Three proximity sensors ride under a gantry's beam on the carriage and read steel flags on the beam's underside. Design their holder. Datum: the carriage plate's rear face and lower edge; sideways from the sensing line.
- Flags: undersides 6 below the edge, on tracks 70, 148 and 226 behind the face.
- Sensors: 10 high, 30 long, sensing upward at 3, with a range of 5. The gap must be adjustable. Two M3 screws each, 11 apart, 14 to the right of the sensing line; leads leave to the right.
- Plate: two M5 threads 12 above the edge, at 4 left and 40 right.
- At the ends of travel a column head comes within 94 on the left and 86 on the right.
- Leads are tied down along the way.
- 2 m/s² in service; 120 a year.

The sensors sit up to 226 mm behind the only place to fix them, so this is a long arm with an upright: one angle in 5 mm S235, laser-cut, bent once, tapped, tumbled and powder coated.

The arm is 240 mm long and 64 mm wide. It droops by about 0.1 mm under its own weight and the sensors, small beside a 3 mm gap. The width also fits between the column heads: it ends 50 mm right of the sensing line, 36 mm short of the head, and that side is where the leads come out.

The upright is 48 mm high and overlaps the carriage plate. Its two slots are 5.5 mm wide with 4 mm of slide, so one adjustment moves all three sensors by 2 mm up or down. It cannot take out a tilt, and there the bend counts for more than the droop: 1° out of square shifts the rear sensor by 3.9 mm, more than the whole gap. The drawing must therefore hold the bend to 90° ± 0.5°. That shifts the rear sensor by 2.0 mm and the front one by 0.6 mm, and with the bracket moved 1.3 mm the other way in its slots all three gaps lie between 2.3 and 3.7 mm.

Five millimetres of steel takes M3 threads for the sensors and two M4 threads for lead clamps directly, so no nuts are needed below.

CAD program (build123d, mm):

```python
"""Sensor bracket."""

from functools import cache
from types import SimpleNamespace
from build123d import *

def grid(us, vs):
    return [(u, v) for u in us for v in vs]


def row(first, pitch, count):
    return [first + k * pitch for k in range(count)]


def both(half, middle=0):
    return [middle - half, middle + half]


CLEAR = {3: 3.4, 4: 4.5, 5: 5.5, 6: 6.6, 8: 9, 10: 11}  # ISO 273
X_GUIDE = SimpleNamespace(w=23, h=22, length=2100, first=40, pitch=60, count=35, block_w=48, block_h=40, gap=5.5, body=58, block_l=84, holes=35, thread=6, deep=8)
SENSOR_HOLES = grid([14], both(5.5))
SEAT = 8
TRACKS = row(22, 78, 3)  # the sensors and their flags, from the beam's front face, which lies 48 behind the plate's rear face; 60 lie between the sensors
SADDLE_Y = -SEAT - X_GUIDE.block_h
BRACKET_T = 5
SENSOR_BRACKET_U = -55
SENSOR_BRACKET_W = 64
SENSOR_BRACKET_H = 48
SENSOR_BRACKET_REACH = 240
SENSOR_BRACKET_HOLES, SENSOR_SLIDE, X_SENSOR_U = grid(both(22), [36]), 4, -73
ARM_CLAMPS = grid([4], [54, 187])


def shifted(spots, by):
    return [(u + by[0], v + by[1]) for u, v in spots]


X_SENSOR_TAPS = [spot for y in TRACKS for spot in shifted(SENSOR_HOLES, (X_SENSOR_U - SENSOR_BRACKET_U, y - SADDLE_Y))]
DOWN = (Align.CENTER, Align.CENTER, Align.MAX)


def facing(way, at=0):
    """The face square to an axis, such as "-Y", that lies at that coordinate; with the place of a spot on it, given in the other two coordinates."""
    axis = "XYZ".index(way[1])
    normal = [(way[0] == "+") * 2 - 1 if k == axis else 0 for k in range(3)]
    return lambda spot: Location(Plane((*spot[:axis], at, *spot[axis:]), z_dir=normal))


def holes(face, spots, d, deep):
    with Locations(*map(face, spots)):
        Cylinder(d / 2, deep, align=DOWN, mode=Mode.SUBTRACT)


def folded(width, height, t, channel):
    """The section of a folded angle or channel: its outer corner at the origin, its legs along +x and +y."""
    reach = width if channel else 2 * width
    with BuildSketch() as section:
        RectangleRounded(reach, 2 * height, 2 * t, align=(Align.MIN, Align.MIN))
        with Locations((t, t)):
            RectangleRounded(reach - 2 * t, 2 * height, t, align=(Align.MIN, Align.MIN), mode=Mode.SUBTRACT)
        Rectangle(width, height, align=(Align.MIN, Align.MIN), mode=Mode.INTERSECT)
    return section.sketch


@cache
def make_sensor_bracket():
    """The origin is on the outer corner of its fold, at the middle of its width: 18 right of the sensing line and 24 below the plate's edge. The arm runs along +y, the upright along +z. Its slots set the sensors' gap; a key reaches them from either side."""
    with BuildPart() as bracket:
        extrude(Plane.YZ * folded(SENSOR_BRACKET_REACH, SENSOR_BRACKET_H, BRACKET_T, False), SENSOR_BRACKET_W / 2, both=True)
        with BuildSketch(Plane.XZ):
            with Locations(*SENSOR_BRACKET_HOLES):
                SlotCenterToCenter(SENSOR_SLIDE, CLEAR[5], rotation=90)
        extrude(amount=-BRACKET_T, mode=Mode.SUBTRACT)
        holes(facing("-Z"), X_SENSOR_TAPS, 3, BRACKET_T)
        holes(facing("-Z"), ARM_CLAMPS, 4, BRACKET_T)
    return bracket.part


result = make_sensor_bracket()
```
